This panel closes the left side of a mower's camera face and airs the space behind it.

Datum: x left of the middle, y ahead of the rear axle, z above the ground, in mm.
- Its outer face continues the PC-ABS fascia along a smooth curve through (84, 379), (101, 356), (111, 333), (114, 305). The fascia's edge is at (84, 379), and the panel is bonded there.
- Below: a flat shelf at z 138, with bosses for 3.5 mm screws at (120, 324) and (109, 355), driven from above.
- Above: the top cover's underside, falling from about z 225 at y 268 to 194 at y 379.
- Behind: a surround whose edge slopes from (y 268, z 232) to (y 308, z 183).

It carries hand pressure only. Sun and hose water. We need 30,000 a year.

The panel is bonded to a PC-ABS fascia, so the same plastic suits it: both grow alike in the sun and take the same adhesive. It must be a black, UV-stabilised grade, because plain PC-ABS turns brittle outdoors. It is moulded with a 2.5 mm wall.

The face follows the given curve upright to z 196, then steps in by about 7 mm and ends 0.3 mm under the top cover. The rear edge runs parallel to the surround's slope with a narrow seam.

Two tabs, 14 mm wide and 2.8 mm thick at the root, lie on the shelf. Their screw slots are open at the end, so the bonded face can settle before the screws are tightened. The wall's lower edge stays 0.5 to 1 mm above the shelf, so only the tabs bear.

Three slanted slots, about 3.5 mm wide at the face, measured square to their slant, let air through. Each ends 3 mm lower than the one behind it, because the top edge falls toward the nose.

The part in CadQuery (millimetres):

```python
"""Left insert. The nose points to -y: a place that the brief puts y ahead of the axle lies at -y here. x and z are the brief's."""

import math
import cadquery as cq

WALL = 2.5
LEAST_DRAFT = 0.6
HOLE = 3.9
ROOF_HALF, BROW_FLAT, BROW_FOOT = 117, 42, 76
ROOF = [(-460, 176, 140, 42), (-420, 196, 160, 27), (-370, 217, 185, 12), (-325, 232, 205, 3), (-280, 242, 222, 0), (-240, 248, 232, 0), (-170, 257, 243, 0),
        (-90, 265, 252, 0), (-20, 268, 256, 0), (60, 266, 254, 0), (110, 262, 250, 0), (190, 246, 234, 0)]
BAND_END = [(-268, 232), (-308, 183)]
FASCIA_PLAN = [(0, -413), (33, -413), (57, -410), (72, -398), (84, -379), (101, -356), (111, -333), (114, -305), (115, -260)]
FASCIA_EDGE = [(104, -392), (64, -366)]
INSERT_FACE = [(0, 138), (0, 196), (6.5, 211), (7, 240)]  # inset, z
INSERT_SCREWS = [(120, -324), (109, -355)]
VENT_Y, VENT_PITCH, VENT_SLANT, VENT_WIDTH, VENT_Z = -297, 10, 16, 5, (189, 209)


def curve(half, inset=0.0, z=0.0):
    """A smooth symmetric plan through the points of its +x half, moved inward by inset and shut by a straight line."""
    points = [*((-x, y) for x, y in reversed(half[1:])), *half]
    line = cq.Edge.makeSpline([cq.Vector(x, y, z) for x, y in points])
    count = 48
    moved = []
    for k in range(count + 1):
        way = line.tangentAt(k / count)
        moved.append(line.positionAt(k / count) + cq.Vector(-way.y, way.x, 0) * inset)
    edge = cq.Edge.makeSpline(moved, parameters=list(range(count + 1)))
    return cq.Wire.assembleEdges([edge, cq.Edge.makeLine(moved[-1], moved[0])])


def along(rows, where):
    """The row at that place, on smooth curves through the given rows."""
    k = max(min(sum(r[0] <= where for r in rows) - 1, len(rows) - 2), 0)
    before, a, b, after = rows[max(k - 1, 0)], rows[k], rows[k + 1], rows[min(k + 2, len(rows) - 1)]
    step = b[0] - a[0]
    t = (where - a[0]) / step
    return [(1 + 2 * t) * (1 - t) ** 2 * a[i] + t * t * (3 - 2 * t) * b[i] + step * t * (1 - t) * ((1 - t) * (b[i] - before[i]) / (b[0] - before[0]) - t * (after[i] - a[i]) / (after[0] - a[0]))
            for i in range(1, len(a))]


def roof_z(x, y):
    middle, edge, brow = along(ROOF, y)
    t = min(max((BROW_FOOT - abs(x)) / (BROW_FOOT - BROW_FLAT), 0), 1)
    return middle - (middle - edge) * (x / ROOF_HALF) ** 2 + brow * (t * t * (3 - 2 * t)) * (1 + 0.1 * (x / BROW_FLAT) ** 2)


def below(height, x, y, depth):
    """The point that lies a wall of that depth under a surface."""
    slope = math.hypot(height(x + 1, y) - height(x - 1, y), height(x, y + 1) - height(x, y - 1)) / 2
    return cq.Vector(x, y, height(x, y) - depth * math.hypot(1, slope))


def closed_down(points, parameters, bottom):
    a, b = points[0], points[-1]
    corners = [b, cq.Vector(b.x, b.y, bottom), cq.Vector(a.x, a.y, bottom), a]
    top = cq.Edge.makeSpline(points, parameters=parameters)
    return cq.Wire.assembleEdges([top, *(cq.Edge.makeLine(p, q) for p, q in zip(corners, corners[1:]))])


def roof(depth=0.0):
    """All that lies more than depth under the roof."""
    xs = list(range(-156, 157, 12))
    return cq.Solid.makeLoft([closed_down([below(roof_z, x, y, depth) for x in xs], xs, 60 - depth) for y in range(-460, 191, 25)])


def fascia_share():
    """All that lies between the seams with the inserts."""
    (x0, y0), (x1, y1) = FASCIA_EDGE
    return (
        cq.Workplane("XY", origin=(0, 0, 100))
        .polyline([(-x0, -460), (x0, -460), (x0, y0), (x1, y1), (-x1, y1), (-x0, y0)])
        .close()
        .extrude(180)
    )


def insert_body(inset=0.0, past=0.0):
    (a, z0), *middle, (b, z1) = INSERT_FACE
    levels = [(a + inset, z0 - past), *((i + inset, z - inset * 0.4) for i, z in middle), (b + inset, z1 + past)]
    return cq.Solid.makeLoft([curve(FASCIA_PLAN, i, z) for i, z in levels], True)


TAB, TAB_ROOT = (14, 2.8), 14  # width and thickness at the root; from there to the screw


def tab(at, z, tip=6):
    """A drafted tab that lies on z and points along x, and its open slot."""
    (x, y), (width, thick) = at, TAB
    body = (
        cq.Workplane("YZ", origin=(x - TAB_ROOT, y, z + thick / 2))
        .rect(width, thick)
        .extrude(TAB_ROOT + tip, taper=LEAST_DRAFT)
    )
    slot = (
        cq.Workplane("XY", origin=(x, y, z - 1))
        .polyline([(-HOLE / 2, -HOLE / 2), (tip + 2, -HOLE / 2 - 0.2), (tip + 2, HOLE / 2 + 0.2), (-HOLE / 2, HOLE / 2)])
        .close()
        .extrude(thick + 2)
        .edges("|Z").edges("<X").fillet(1.7)
    )
    return body, slot


INSERT_SINK = 0.03

foot = INSERT_FACE[0][1]
tabs, slots = zip(*(tab(at, foot - INSERT_SINK) for at in INSERT_SCREWS))

left_insert = cq.Workplane(obj=insert_body()).cut(
    cq.Workplane("XZ", origin=(0, -200, 0))
    .polyline([(60, foot - 1), (60, foot + 0.2), (140, foot + 1.3), (140, foot - 1)])
    .close()
    .extrude(260)
)
for body in tabs:
    left_insert = left_insert.union(body)

left_insert = (
    left_insert.intersect(
        cq.Workplane("XY", origin=(FASCIA_EDGE[1][0], -430, foot))
        .box(140 - FASCIA_EDGE[1][0], BAND_END[0][0] + 430, 260 - foot, centered=False)
    )
    .cut(fascia_share())
    .intersect(cq.Workplane(obj=roof(WALL + 0.3)))
    .cut(cq.Workplane(obj=insert_body(WALL, 1)))
    .cut(
        cq.Workplane("YZ")
        .polyline([(BAND_END[0][0] + 7.5, BAND_END[0][1] + 9.8), (BAND_END[1][0] - 5.5, BAND_END[1][1] - 6), (BAND_END[1][0] - 5.5, 130), (-250, 130)])
        .close()
        .extrude(260, both=True)
    )
)
for slot in slots:
    left_insert = left_insert.cut(slot)

for k in range(3):
    y, (low, high) = VENT_Y - k * VENT_PITCH, VENT_Z
    high -= k * 3
    lean = VENT_SLANT * (high - low) / (VENT_Z[1] - low)
    y -= VENT_SLANT - lean
    corners = [(high, y), (high, y + VENT_WIDTH), (low, y - lean + VENT_WIDTH), (low, y - lean)]
    vent = cq.Sketch().polygon([*corners, corners[0]]).vertices().fillet(1)
    left_insert = left_insert.cut(cq.Workplane("ZY", origin=(118, 0, 0)).placeSketch(vent).extrude(20, taper=2))

result = left_insert
```
